Five flat seed shooters hang side by side, 45 mm apart, under a drone's distributor. This is the rear half of the housing, 150 a year. From the hinge axis, x points to the cover, y across, z up.

- Hinge: a 32 mm wide outlet, with 6 mm bushes 5.3 mm long on its sides.
- Two rockers, 2 mm thick with 6.4 mm bores, pivot at y ±26, z -133.5, their rear faces at x -14.6. Their 3 mm stop pins, at y ±20.5, z -86, reach back to x -17.6 and swing 5 degrees outward. A spring at z -77 draws the rockers' upper ends together.
- Seed tube, 20 mm, on the z axis, with screws from behind at z -128 and -137. Seed passes between wheels at z -107.5.
- Cone above it: screws at y ±32, z -26, seat at x -7.
- Cover: meets at x 2, inner face at x 17, screws at y ±41, z -48.
- A 12 mm supply socket enters the -y side and a 4 mm lead the +y side, both at x -7, z -34.

The shooter weighs under 0.5 kg. Dust, splashes and motor heat.

Ears, posts, slots and side openings point in every direction, so I print the case in PA12. A mould with side slides would not pay for 150 a year.

It is a tray 105 mm wide, 132 mm high and 21 mm deep with 2 mm walls. Two ears, 4.7 mm thick, straddle the outlet with 0.3 mm on each side. Their 6.3 mm holes turn on the bushes, which are longer than the ears, so the hinge screws can be tight while the shooter still swings.

Each rocker rests on a 10 mm shoulder and turns on a 6 mm post that stands 0.2 mm proud of it. Curved travel is short, so a straight slot, 3.4 mm wide, stops its pin at both ends of the 5 degrees.

A block 11 mm wide backs the seed between the wheels. Slits in one side let the motors' heat out. The lead's notch opens to the seam, so a finished lead can be laid in.

CAD program (build123d, mm):

```python
"""Shooter case."""

from build123d import *

PRINT_PLAY = 0.15
CASE_T, CASE_W, CASE_Z, CASE_R, CASE_WALL, CASE_SEAM = 38, 105, (-144, -12), 10, 2, 2
CASE_FLOOR = CASE_WALL - CASE_T / 2
EAR_Y, CASE_POSTS, LEAD_HOLE = (16.3, 21), [(-41, -48), (41, -48)], (-7, -34)
CHAIN_PLUG, LEAD_NOTCH = (12, 15, 7), 4.4  # the supply plugs in at the -y side; the signal lead is laid in from the seam at the +y side
BUSH_D = 6
CONE_STRAP = (32, -26)
CONE_SEAT = -7
FRICTION_Z = -107.5
ROCKER_AT, ROCKER_X, ROCKER_T, ROCKER_SWING, ROCKER_POST_D = (26, -133.5), -14.6, 2, 5, 6
SPRING_AT = (19.5, -77)
SLIDER_D = 3
SLIDER_AT = (20.5, -86)
BARREL_SCREWS = (-128, -137)
GUIDE_BORE = 14
SIDES = (-1, 1)
ADD = Mode.ADD
CUT = Mode.SUBTRACT
X, Y, Z = Vector(1, 0, 0), Vector(0, 1, 0), Vector(0, 0, 1)
PILOT = {2.2: 1.7, 2.9: 2.3, 3.5: 2.8, 4.2: 3.3}  # holes for thread-forming screws
PLANES = {"x": (Plane.YZ, X), "y": (Plane.XZ, Y), "z": (Plane.XY, Z)}


def outline(points, r=0):
    """A polygon; r, or a point's third number, rounds its corner."""
    with BuildSketch() as sketch:
        area = sum(a[0] * b[1] - a[1] * b[0] for a, b in zip(points, [*points[1:], points[0]]))
        Polygon(*[p[:2] for p in (points if area > 0 else points[::-1])], align=None)
        for p in points:
            if radius := (p[2] if len(p) > 2 else r):
                fillet(sketch.vertices().sort_by_distance((p[0], p[1], 0))[0], radius)
    return sketch.sketch


def rect(us, vs, r=0):
    with BuildSketch() as sketch:
        with Locations((sum(us) / 2, sum(vs) / 2)):
            size = abs(us[1] - us[0]), abs(vs[1] - vs[0])
            RectangleRounded(*size, r) if r else Rectangle(*size)
    return sketch.sketch


def slot(a, b, w):
    with BuildSketch() as sketch:
        SlotCenterPoint(((a[0] + b[0]) / 2, (a[1] + b[1]) / 2), b, w)
    return sketch.sketch


def prism(axis, sketch, span, mode=ADD):
    """Extrudes a sketch along an axis; it is drawn in (y, z), (x, z) or (x, y)."""
    plane, way = PLANES[axis]
    add(extrude(Pos(way * min(span)) * (plane * sketch), abs(span[1] - span[0]), dir=way, mode=Mode.PRIVATE), mode=mode)


def block(xs, ys, zs, mode=ADD, r=0):
    prism("z", rect(xs, ys, r), zs, mode)


def rods(axis, centres, d, span, mode=ADD):
    """Round pads along an axis, or holes."""
    with BuildSketch() as sketch:
        with Locations(*centres):
            Circle(d / 2)
    prism(axis, sketch.sketch, span, mode)


def holes(axis, centres, d, span):
    rods(axis, centres, d, span, CUT)


def about(size, centre=0):
    return centre - size / 2, centre + size / 2


O = [(0, 0)]
THROUGH = (-400, 400)


def case_outline(inset=0):
    return rect(about(CASE_W - 2 * inset), (CASE_Z[0] + inset, CASE_Z[1] - inset), CASE_R - inset)


def case_openings(vent):
    holes("z", O, 21, (CASE_Z[0] - 1, CASE_Z[0] + 5))
    for z in (-70, -75, -80):
        prism("y", slot((vent[0], z), (vent[1], z), 2.6), (-CASE_W, 4 - CASE_W / 2), CUT)


def slider_at(side, swing):
    """Where a rocker's slider stands when it has swung open."""
    y, z, _ = (Vector(SLIDER_AT) - Vector(ROCKER_AT)).rotate(Axis.Z, -swing)
    return side * (ROCKER_AT[0] + y), ROCKER_AT[1] + z


back, top = -CASE_T / 2, CASE_Z[1]
pivots, straps = ([(side * at[0], at[1]) for side in SIDES] for at in (ROCKER_AT, CONE_STRAP))
with BuildPart() as case:
    prism("x", case_outline(), (back, CASE_SEAM))
    prism("x", case_outline(CASE_WALL), (CASE_FLOOR, CASE_SEAM), CUT)
    block((back, 12), about(2 * EAR_Y[1]), (top - 5, top))
    for side in SIDES:
        prism("y", outline([(-15, top), (12, top), (9, 9, 8), (-9, 9, 8)]), (side * EAR_Y[0], side * EAR_Y[1]))
        prism("x", slot((side * 12, SPRING_AT[1]), (side * 30, SPRING_AT[1]), 11), (back, ROCKER_X - 0.2))
        prism("x", slot(slider_at(side, 0), slider_at(side, ROCKER_SWING), SLIDER_D + 6), (back, ROCKER_X - 0.2))
        prism("x", slot(slider_at(side, 0.2), slider_at(side, ROCKER_SWING - 0.2), SLIDER_D + 0.4), (CASE_FLOOR - 1, 0), CUT)
    prism("z", slot((0, 0), (20, 0), 30), (top - 6, top), CUT)
    holes("y", O, BUSH_D + 0.3, THROUGH)
    block((back, -GUIDE_BORE / 2), about(11), about(24, FRICTION_Z))  # backs the seed between the wheels
    rods("x", CASE_POSTS, 7, (back, CASE_T / 2 - CASE_WALL))
    rods("x", straps, 8, (back, CONE_SEAT))
    rods("x", pivots, 10, (back, ROCKER_X))
    rods("x", pivots, ROCKER_POST_D, (back, ROCKER_X + ROCKER_T + 0.2))
    holes("x", CASE_POSTS, PILOT[2.9], (6, CASE_T))
    holes("x", straps + pivots, PILOT[2.9], THROUGH)
    holes("x", [(0, z) for z in BARREL_SCREWS], 3.2, THROUGH)
    holes("y", [LEAD_HOLE], CHAIN_PLUG[0] + 2 * PRINT_PLAY, (-CASE_W, 5 - CASE_W / 2))
    prism("y", slot(LEAD_HOLE, (CASE_SEAM, LEAD_HOLE[1]), LEAD_NOTCH), (CASE_W / 2 - 5, CASE_W), CUT)
    case_openings((-12, -3))
    block((0, 9), about(21), (CASE_Z[0] - 1, CASE_Z[0] + 5), CUT)

result = case.part
```
